Three leads of 10, 8 and 4 mm run through the hollow axis of a robot's elbow and twist as it turns, 126° each way from the middle. They tolerate 360° a metre, but the joint gives them only 220 mm of straight run before they leave through an M32 × 1.5 thread, 14 mm deep, in the motor adapter. Carry them further along the axis to a cable gland, also M32 × 1.5 with 8 mm of thread, that holds them fast. Plugs 16 mm across are drawn through, and the motor's flank stands 27.5 mm from the axis. Dusty indoor air; 40 a year.

Twisting 126° at 360° a metre takes 350 mm of free cable, and 220 are there. A tube of 150 mm brings the run to 370 mm, so the leads see 341° a metre.

It is turned from 6061 tube and anodised black. The outside is 39 mm, which leaves 8 mm to the motor, and the bore of 26 mm passes a 16 mm plug beside the 8 mm lead, if that one goes in first. A 13 mm threaded nose screws into the adapter up to a shoulder, so the hood needs no flange or screws next to the motor. The other end is tapped 14 mm deep for the gland, with 3.5 mm of wall outside the thread.

The thinnest place is the relief behind the nose's thread, at 1.9 mm. Besides the cables' pull it carries the tightening against the shoulder: at 20 N m some 3 kN, or 18 MPa on its 167 mm², which is little for 6061. Still, the hood is no handle.

The model, in FreeCAD:

```python
"""Elbow hood."""

import FreeCAD as App
import Part
from FreeCAD import Vector

LEAD = 0.5  # lead-in chamfer of pilots, seats and shaft ends


def broken(points):
    """A closed profile with each corner (r, z, chamfer) cut off."""
    out = []
    for k, p in enumerate(points):
        here = Vector(p[0], 0, p[1])
        if len(p) > 2:
            for i in (k - 1, k + 1):
                r, z = points[i % len(points)][:2]
                out.append(here + (Vector(r, 0, z) - here).normalize() * p[2])
        else:
            out.append(here)
    return out


def half_section(points):
    """The half section of a round piece about z, from its (r, z) corners."""
    corners = broken(points)
    return Part.Face(Part.makePolygon(corners + corners[:1]))


ANCHOR_THREAD = (32, 1.5)
ANCHOR_DEPTH = 14  # of the thread at the mouth of a cable tube

HOOD_R, HOOD_BORE_R, HOOD_LENGTH, HOOD_NOSE, HOOD_RELIEF = 19.5, 13, 150, 13, (14.9, 3)
HOOD_CORE_R = (ANCHOR_THREAD[0] - ANCHOR_THREAD[1]) / 2
HOOD_SOCKET = HOOD_LENGTH - ANCHOR_DEPTH - 5

outside = [
    (ANCHOR_THREAD[0] / 2, -HOOD_NOSE, 1.2),
    (ANCHOR_THREAD[0] / 2, -HOOD_RELIEF[1]),
    (HOOD_RELIEF[0], -HOOD_RELIEF[1]),
    (HOOD_RELIEF[0], 0),
    (HOOD_R, 0, LEAD),
    (HOOD_R, HOOD_LENGTH, LEAD),
]
# the thread is plain, at its nominal diameter
inside = [
    (HOOD_BORE_R, -HOOD_NOSE, 1),
    (HOOD_BORE_R, HOOD_SOCKET - 3),
    (HOOD_CORE_R, HOOD_SOCKET),
    (HOOD_CORE_R, HOOD_LENGTH - ANCHOR_DEPTH),
    (ANCHOR_THREAD[0] / 2, HOOD_LENGTH - ANCHOR_DEPTH),
    (ANCHOR_THREAD[0] / 2, HOOD_LENGTH),
]

piece = half_section(outside + inside[::-1]).revolve(Vector(0, 0, 0), Vector(0, 0, 1), 360)

result = piece
Part.show(result)
```
